A piston rod leaves its cylinder through this piece, which carries the rod's bush and seals and stops the piston at full stroke. Datum: the lower face, where the piston lands; z up.

- Rod: 25.4 mm.
- Head: 50 mm bore up to z = 22. An 8 mm oil hole enters its wall at z = 2 and must stay open.
- Retainer: holds the gland down through a 74.5 mm recess from z = 22 to 28, then a 66.3 mm bore up to z = 41.
- Piston: 44 mm face, lands with up to 28 kN.
- Bush: 35.07 mm outside, 38 mm long.
- Rod seal 31.75 x 6.35 mm; wiper 31.8 x 4.8 mm; O-ring 46 x 2.5 mm with a 1.4 mm back-up ring.
- A moving arm passes at z = 87.
- Oil at 138 bar inside, hosed floor outside.
- 400 a year.

Everything here is concentric with the rod, so the gland is turned from 6061-T6 bar, with spigot and bores in one chucking.

The lowest 9 mm is reduced to 44 mm. That leaves a 3 mm gap in the head's bore, so oil still reaches the piston when it stands against the gland. The landing ring round the bush is about 470 mm², and 28 kN makes 60 MPa on it.

The same force goes into the retainer through a 74 mm flange, 6 mm thick. Shear at 66 mm diameter is 28,000 / (π x 66 x 6) = 23 MPa.

The rod seal goes in from below and the bush follows, which shuts the seal in without a further ring. The wiper snaps into a groove near the top. The O-ring groove is 4.7 mm wide, to take the back-up ring. The boss ends at z = 75, 12 mm below the arm. Anodising covers the exposed end.

The model, in build123d:

```python
"""Gland."""

import math
from collections import namedtuple
from build123d import *

Groove = namedtuple("Groove", "d start width")
INCH = 25.4
BACKED = {1.5: 3.2, 2.5: 4.7}
BASE_T = 19
CAP_H, JACKET_L, HEAD_H, RETAINER_T, BOSS_H, BOSS_D = 49, 408, 49, 19, 34, 66
Z_JACKET = BASE_T + CAP_H
Z_HEAD = Z_JACKET + JACKET_L
Z_RETAINER = Z_HEAD + HEAD_H
Z_TOP = Z_RETAINER + RETAINER_T
ROD_D = INCH
SEAL_FIT = 0.05
GLAND_L, GLAND_SEAT, GLAND_FLANGE, FLANGE_T = 75, 50, 74, 6
BUSH_D, BUSH_L, SEAL_D, SEAL_H = 35, 38, 1.25 * INCH, 0.25 * INCH
PISTON_HUB, GLAND_THROAT, GLAND_EDGE = 44, ROD_D + 0.25, 0.2  # the hub lands on a gland nose of its own size
Z_GLAND = Z_TOP + BOSS_H - GLAND_L
GLAND_OUT = [0, (PISTON_HUB, 9), (GLAND_SEAT - SEAL_FIT, Z_RETAINER - Z_GLAND), (GLAND_FLANGE, Z_RETAINER - Z_GLAND + FLANGE_T), (BOSS_D, GLAND_L)]
GLAND_IN = [0, (BUSH_D, BUSH_L), (SEAL_D, BUSH_L + SEAL_H + 0.65), (GLAND_THROAT, GLAND_L - 5), (29.4, GLAND_L)]
GLAND_GROOVE, WIPER_GROOVE = Groove(46, 13, BACKED[2.5]), Groove(31.8, 68, 5)


def stepped(steps, lead=0.5, inside=False):
    """Radius and height of each corner of a turned outline: a start, then (diameter, end) for each step. Exposed corners are chamfered."""
    start, rows, way = steps[0], steps[1:], -1 if inside else 1
    points = []
    for k, (d, end) in enumerate(rows):
        first, last = (min(lead, way * (d - rows[j][0]) / 2) if 0 <= j < len(rows) else lead for j in (k - 1, k + 1))
        points += [(d / 2 - way * first, start), (d / 2, start + first)] if first > 0 else [(d / 2, start)]
        points += [(d / 2, end - last), (d / 2 - way * last, end)] if last > 0 else [(d / 2, end)]
        start = end
    return [p for p, q in zip(points, [None, *points]) if q is None or math.dist(p, q) > 1e-6]


def turned(outside, inside=None, grooves=(), inner_grooves=()):
    """Half the section of a turned piece, with its grooves."""
    inside = inside or [(0, outside[0][1]), (0, outside[-1][1])]
    with BuildSketch(Plane.XZ, mode=Mode.PRIVATE) as section:
        Polygon(*outside, *inside[::-1], align=None)
        for table, edge in ((grooves, Align.MIN), (inner_grooves, Align.MAX)):
            for groove in table:
                with Locations((groove.d / 2, groove.start)):
                    Rectangle(groove.d, groove.width, align=(edge, Align.MIN), mode=Mode.SUBTRACT)
    return section.sketch


with BuildPart() as part:
    revolve(turned(stepped(GLAND_OUT), stepped(GLAND_IN, GLAND_EDGE, True), [GLAND_GROOVE], [WIPER_GROOVE]))

result = part.part
```
